This part seats an aircraft's V-tail on its boom. Datum: the boom's axis, at the panels' root leading edge; x aft, z up.

- Boom: 31.75 mm tube, 0.9 mm wall. A 9 mm hole in its top at x 79 lets out four 2 mm servo leads, two for each panel. Two 3.2 mm holes cross it from side to side, 5 mm above its axis, at x 26 and 108.
- Tail panels: one a side, rising 29°. Their root faces lie 32 mm out from the axis: symmetrical aerofoils 202 mm long, 23 mm thick. Only the front 137 mm of that face is fixed. Behind it a ruddervator carries on the outline; it starts 35.8 mm out and swings 25° each way. Its lowest hinge lug lies against the root at x 116 to 145, in a slot that is open at the panel's top.
- Spar: a V-shaped plate 4 mm thick at x 70 to 74 that joins both panels over the boom and drops in from above. Its crotch is 26 mm above the axis, and its underside is cut out round the boom to a radius of 17.8 mm.

Each panel can lift 60 N, 270 mm out. When both push the same way round, that twists the saddle on the boom with 32 N·m. Rain and sun. 200 a year.

The spar carries the panels' bending, so the saddle has to hold spar and panels in place and pass the twist to the boom. Round seat, two leaning aerofoil stubs, spar slot and cable way in one piece point to sintered PA12.

The seat is 214 mm long with a 2.3 mm wall and wraps a little over half of the tube. Bonded over about 12,000 mm², it bears 32,000 / (12,000 × 16) = 0.17 MPa in the glue. Two M3 bolts through the boom back it up; their heads and nuts are sunk in the sides.

The slot for the spar is 4.2 mm wide and open at the top, and a raised crest backs its crotch in front; behind the spar the cables' channel cuts the crest away. The slot's round floor has a radius of 17.6 mm, which leaves 1.65 mm of wall under it. At the 17.8 mm of the spar's cut-out a sintered part would have no play, and the spar could stick before it is down. Just behind the spar a channel leads the cables from the boom's hole into both panels. It is open at the top, and left so it would pool rain and let it run through the hole into the boom. Once the leads are laid, it is therefore filled with neutral-cure silicone, flush with the crest, which is cut out again to change a lead. Three pockets in each stub, open at its outer end, save weight and leave 1.8 mm skins. The panel closes them. Behind them the stubs are solid: two more pockets in each, at x 115 to 137 and 147 to 178, would save about 14 g in all, but they would lie open to the slot over the hinge lug and to the ruddervator's gap, and as they would slope down toward the boom they would hold rain.

CAD program (CadQuery, mm):

```python
"""Tail saddle. Here x runs forward, and the panels' root leading edge lies at x = -1622; z = 0 is the boom's axis."""

import math
import cadquery as cq

BOOM_D = 31.75
BOOM_SEAT = BOOM_D + 0.15  # glue line
TAIL_ROOT, TAIL_TIP, TAIL_ANGLE = (32, -1622, -1824, 23, 2.2), (584, -1704, -1789, 12, 2), 29  # the tips stand 283 above the boom's axis
FOIL = [(0, 0), (0.0125, 0.315), (0.05, 0.59), (0.1, 0.78), (0.2, 0.955), (0.3, 1), (0.4, 0.965), (0.5, 0.875), (0.6, 0.75), (0.7, 0.595), (0.8, 0.42), (0.9, 0.22), (1, 0)]
TAIL_SPAR_X = -1696
TAIL_SPAR_T = 4
TAIL_SPAR_END = 410
SADDLE_R = 18.2
SADDLE_BOLTS = (-1648, -1730)
SADDLE_BOLT_Z = 5
SADDLE_SEAT = 17.8
TAIL_CABLE_X = -1701
SADDLE_POCKETS, SADDLE_WALL = [(-1641, -1627), (-1685, -1655), (-1723, -1710)], 1.8  # in its stubs, open at their outer ends, where the panels close them


def both_halves(half):
    return [*half, *((-y, z) for y, z in reversed(half))]


def side(points, y0, y1):
    return cq.Workplane("XZ", origin=(0, y1, 0)).polyline(points).close().extrude(y1 - y0)


def across(points, x0, x1):
    return cq.Workplane("YZ", origin=(x0, 0, 0)).polyline(points).close().extrude(x1 - x0)


def along_x(x0, x1, d):
    return cq.Workplane("YZ", origin=(x0, 0, 0)).circle(d / 2).extrude(x1 - x0)


def at_bolts(y0, y1, d):
    """Cylinders along y on the axes of the saddle's bolts."""
    spots = [(x, SADDLE_BOLT_Z) for x in SADDLE_BOLTS]
    return cq.Workplane("XZ", origin=(0, y1, 0)).pushPoints(spots).circle(d / 2).extrude(y1 - y0)


def polar(r, degrees, centre=(0, 0)):
    return centre[0] + r * math.cos(math.radians(degrees)), centre[1] + r * math.sin(math.radians(degrees))


def between(table, u):
    """The row of a table at u, its first column, on straight lines between its rows."""
    k = min(max(sum(row[0] <= u for row in table) - 1, 0), len(table) - 2)
    a, b = table[k], table[k + 1]
    return [p + (q - p) * (u - a[0]) / (b[0] - a[0]) for p, q in zip(a, b)]


def curve(points, start):
    """A spline of an aerofoil, spaced by the root of the chord, that leaves its nose along start."""
    spots, steps = [cq.Vector(*p) for p, _ in points], [math.sqrt(share) for _, share in points]
    last = (spots[-1] - spots[-2]) * (1 / (steps[-1] - steps[-2]))
    return cq.Edge.makeSpline(spots, tangents=[cq.Vector(*start), last], parameters=steps, scale=False)


def tail_row(r):
    return between([TAIL_ROOT, TAIL_TIP], r)[1:]


def tail_half(x, r):
    front, rear, thick, edge = tail_row(r)
    share = (front - x) / (front - rear)
    return (between(FOIL, share)[1] * thick + edge * share**3) / 2


def tail_section(r):
    front, rear, thick, edge = tail_row(r)
    upper, lower = ([((front + (rear - front) * u, r, way * (v * thick + edge * u**3) / 2), u) for u, v in FOIL] for way in (1, -1))
    return cq.Wire.assembleEdges([
        curve(upper, (0, 0, 1.45 * thick)),
        cq.Edge.makeLine(cq.Vector(*upper[-1][0]), cq.Vector(*lower[-1][0])),
        curve(lower, (0, 0, -1.45 * thick)),
    ])


def tail_loft(r0, r1):
    return cq.Workplane(obj=cq.Solid.makeLoft([tail_section(r0), tail_section(r1)], True))


def spar_edges(r):
    """The tail spar's lower and upper edge at r; the upper lies just under the panel's inner face."""
    return between([(TAIL_ROOT[0], -6.5, 10.6), (TAIL_SPAR_END, -2, 5.8)], r)[1:]


def off_panel(r, n):
    """y and z of a place in the port panel."""
    return polar(n, TAIL_ANGLE + 90, polar(r, TAIL_ANGLE))


CROTCH_Z, CROTCH_Y = 26, 21.5

root, front, rear, _, _ = TAIL_ROOT
angles = (TAIL_ANGLE, 180 - TAIL_ANGLE)
pockets = [side([(x, way * (tail_half(x, root) - SADDLE_WALL)) for way, xs in ((1, span), (-1, span[::-1])) for x in xs], 8, root + 1) for span in SADDLE_POCKETS]

part = (
    cq.Workplane("XZ")
    .polyline([
        (front + 8, 0),
        (front + 8, -BOOM_SEAT / 2 - 0.8),
        (front, -SADDLE_R),
        (rear, -SADDLE_R),
        (rear - 4, -BOOM_SEAT / 2 - 0.8),
        (rear - 4, 0),
    ])
    .close()
    .revolve(360, (0, 0, 0), (1, 0, 0))
)
for a in angles:
    part = part.union(tail_loft(8, root).rotate((0, 0, 0), (1, 0, 0), a))

crotch = side([(-1650, 12), (-1680, CROTCH_Z + 1), (-1722, CROTCH_Z + 1), (-1760, 12)], -CROTCH_Y, CROTCH_Y)
part = part.union(crotch.edges("|Y and >Z").fillet(30))

for a in angles:
    for pocket in pockets:
        part = part.cut(pocket.rotate((0, 0, 0), (1, 0, 0), a).cut(along_x(-1900, -1600, 2 * SADDLE_R + 1)))

part = part.union(at_bolts(-SADDLE_SEAT, SADDLE_SEAT, 8))
part = part.cut(along_x(-1900, -1600, BOOM_SEAT))
part = part.cut(cq.Workplane("XY").box(300, 60, 26, centered=False).translate((-1900, -30, -30)))

low = [off_panel(r, spar_edges(r)[0] - 0.1) for r in (12, TAIL_SPAR_END)]
spar_slot = across(both_halves([*low, (low[1][0], 300)]), TAIL_SPAR_X - 0.1, TAIL_SPAR_X + TAIL_SPAR_T + 0.1)
part = part.cut(spar_slot.cut(along_x(-1900, -1600, 2 * SADDLE_R - 1.2)))  # the round floor lies 0.2 inside the spar's cut-out
part = part.cut(across(both_halves([(5, 10), off_panel(20, 4), off_panel(root + 4, 4), (10, 45)]), TAIL_CABLE_X - 6, TAIL_SPAR_X))  # cable way, filled with silicone round the leads

part = (
    part.cut(at_bolts(-30, 30, 3.3))
    .cut(at_bolts(SADDLE_SEAT, 40, 9))
    .cut(at_bolts(-40, -SADDLE_SEAT, 6.6))
)

result = part
```
